- Holds the controls that a user reaches through two hand holes in a vehicle's tail, and keeps hands away from chains and batteries ahead of it.
- Datum: the tub's centre line at the hand holes' middle height. The holes are 240 x 90, centred at ±170.
- The panel's rear face stands 56 mm ahead of the tail plate's inner face. From 115 below the datum, that plate slopes forward at 20°.
- Tub walls at ±354; along each, a sill reaches in to ±295, its underside 94 above, with an 8 mm radius in the corner. Between the sills, a ledge on the tail plate, as high as they are, leaves at most 6 mm to the panel's rear face. Welding is possible.
- Isolator and charge socket at ±170: 56 mm bodies, four M6 screws each at ±29, ±29, driven from the tail.
- Two brake-release heads at ±95, 20 below, and a reset button at +250: M12 x 1 threads, with no access from behind.
- Hand loads only. 200 a year.

Nothing here carries much load, so a flat sheet of 3 mm S235, laser-cut and welded to the walls, will do. What matters is that it leaves no way round for a hand.

It is 708 mm wide, from wall to wall, and ends 1 mm under the sills, with its top corners cut off to clear the bends. Between the sills, the 6 mm slot to the ledge is too narrow for a hand. It reaches 260 mm below the datum. There the sloping tail plate has come forward to within about 3 mm of the panel, so the pocket closes without a floor and can still drain.

The isolator and the socket drop through 58 mm holes. Their M6 screws need a firm thread that nobody has to hold from behind, so each gets four self-clinching nuts in 8.7 mm holes. The three small controls have a fine thread, and 3 mm holds three turns of it; I tap their holes directly.

The part in build123d (millimetres):

```python
"""Service panel. Walls off the hand holes from the chains and packs.
Drawn lying flat, with the datum on its front face: x runs to the vehicle's right, y up and z to the tail."""

from build123d import *

def grid(xs, ys):
    return [(x, y) for x in xs for y in ys]


def both(*values):
    return [way * v for v in values for way in (-1, 1)]


CLINCH = {4: (5.4, 7.9, 2), 5: (6.4, 8.7, 2), 6: (8.7, 11, 4)}  # self-clinching nuts: hole, body, height
CLINCH_HOLE = {d: sizes[0] for d, sizes in CLINCH.items()}
PLATE, PLATE_R = 6, 8
TUB_HALF = 360
TUB_IN = TUB_HALF - PLATE
DECK_Z = 740
SKIN = 3
FRAME_Z = DECK_Z - SKIN
GASKET_SQUEEZED = 2
SILL_Z = FRAME_Z - GASKET_SQUEEZED
FLAP_Y = 170
SERVICE_Z = 635
SERVICE_LOW = 375
SERVICE_BORE = 58
SERVICE_SCREWS = grid(both(29), both(29))
RELEASE_Y, RELEASE_Z, RESET_Y, CONTROL_D = 95, 615, 250, 12  # brake release handles and reset button
DOWN = (Align.CENTER, Align.CENTER, Align.MAX)


def symmetric(points):
    """Completes an outline from its half at positive first coordinates."""
    return [*points, *[(-a, b) for a, b in reversed(points)]]


def holes(plane, points, diameter, depth):
    """Drills the piece in hand from the plane, against its normal."""
    if points:
        with Locations(*[plane.location * Pos(*p) for p in points]):
            Cylinder(diameter / 2, depth, align=DOWN, mode=Mode.SUBTRACT)


def level(z):
    return Plane.XY.offset(z)


def flat(points, thickness, corner=0, bores=(), windows=()):
    """A flat plate from its outline, with (diameter, places) of holes and outlines of windows."""
    with BuildPart() as plate:
        with BuildSketch() as blank:
            Polygon(*points, align=None)
            for window in windows:
                Polygon(*window, align=None, mode=Mode.SUBTRACT)
            if corner:
                fillet(blank.vertices(), corner)
        extrude(amount=thickness, dir=(0, 0, 1))
        for diameter, places in bores:
            holes(level(thickness), places, diameter, thickness)
    return plate.part


def around(centre, points):
    return [(centre[0] + x, centre[1] + y) for x, y in points]


places, low, top = grid(both(FLAP_Y), [0]), SERVICE_LOW - SERVICE_Z, SILL_Z - PLATE - 1 - SERVICE_Z

result = flat(symmetric([(TUB_IN, low), (TUB_IN, top - PLATE_R), (TUB_IN - PLATE_R, top)]), SKIN,
            bores=[(SERVICE_BORE, places), (CLINCH_HOLE[6], [p for at in places for p in around(at, SERVICE_SCREWS)]),
                   (CONTROL_D, [*grid(both(RELEASE_Y), [RELEASE_Z - SERVICE_Z]), (RESET_Y, 0)])])
```
